A drone's arm folds on this pin, which also holds the arm on in flight.

- The body fitting has two ears, each 5.5 mm thick, with 25 mm between them and 36 mm over their outer faces. Both have 5 mm bores.
- The arm's fork has two cheeks between the ears, bearing from 6 to 11.4 mm either side of the middle.
- A plastic cable guide with a 5.1 mm hole sits inside the fork.
- At full thrust the arm pulls across the pin with 1,770 N, shared by the two cheeks.
- The arm turns 90° by hand, a few times a day, outdoors.
- The pin must come out to one side for service, and must not squeeze the ears together.
- Yearly need: 1,800.

Bending decides this pin. Each cheek pulls 885 N, and its middle is about 6.5 mm from the middle of the ear. That is 5.8 N m on 12 mm³, or 480 MPa, too much for soft stainless. I turn it from 420 stainless, harden it to 46 HRC and grind the shank to 4.96 mm, which turns freely in a 5 mm bore.

An 8 mm head, 2 mm thick, stops it on one side. The other end has an M3 thread for a screw and washer, so it draws out toward the head. The shank is 36.1 mm long, 0.1 mm more than the ears measure outside. The washer therefore tightens on the pin and leaves the ears free. The pin turns freely, so with a plain round head nothing would hold it while the screw is tightened, and a loose screw could let the pin out in flight. The head therefore has a screwdriver slot right across, 1.2 mm wide and 1 mm deep, and the screw goes in with medium threadlocker.

The 7.5 mm thread reaches past one shear plane, where 12 mm² is left. Shear there is 885 / 12.3 = 72 MPa, which is low. A 0.3 mm chamfer leads the pin in.

CAD program (build123d, mm):

```python
"""Pivot pin. z = 0 is under its head, on the outer face of one ear, 18 mm from the middle of the fitting; the shank points up."""

from functools import cache
from math import radians, tan
from build123d import *

PITCH = {3: 0.5, 4: 0.7}
BLOCK_W = 36
PIVOT_D = 5
PIN_HEAD_D, PIN_HEAD_T, PIN_L = 8, 2, BLOCK_W + 0.1


def turned(profile):
    """A body of revolution about z from its (radius, z) outline."""
    with BuildPart() as p:
        with BuildSketch(Plane.XZ):
            Polygon(*profile, align=None)
        revolve(axis=Axis.Z)
    return p.part


@cache
def tapped(d, depth):
    """A blind tapped hole down from z = 0, with its tap drill three pitches deeper."""
    core, deep = (d - PITCH[d]) / 2, depth + 3 * PITCH[d]
    return turned([(0, 0), (d / 2, 0), (d / 2, -depth), (core, -depth), (core, -deep), (0, -deep - core * tan(radians(20)))])


PIN_SHANK = PIVOT_D - 0.04
PIN_OUTSIDE = [(PIN_SHANK / 2 - 0.3, PIN_L), (PIN_SHANK / 2, PIN_L - 0.3), (PIN_SHANK / 2, 0), (PIN_HEAD_D / 2, 0), (PIN_HEAD_D / 2, 0.6 - PIN_HEAD_T), (PIN_HEAD_D / 2 - 0.6, -PIN_HEAD_T)]
PIN_THREAD = 7.5
PIN_SLOT_W, PIN_SLOT_DEPTH = 1.2, 1            # a screwdriver holds the pin here while its screw is tightened

with BuildPart() as p:
    add(turned([(0, PIN_L), *PIN_OUTSIDE, (0, -PIN_HEAD_T)]))
    with Locations((0, 0, PIN_L)):
        add(tapped(3, PIN_THREAD), mode=Mode.SUBTRACT)
    with Locations((0, 0, -PIN_HEAD_T)):
        Box(2 * PIN_HEAD_D, PIN_SLOT_W, 2 * PIN_SLOT_DEPTH, mode=Mode.SUBTRACT)

result = p.part
```
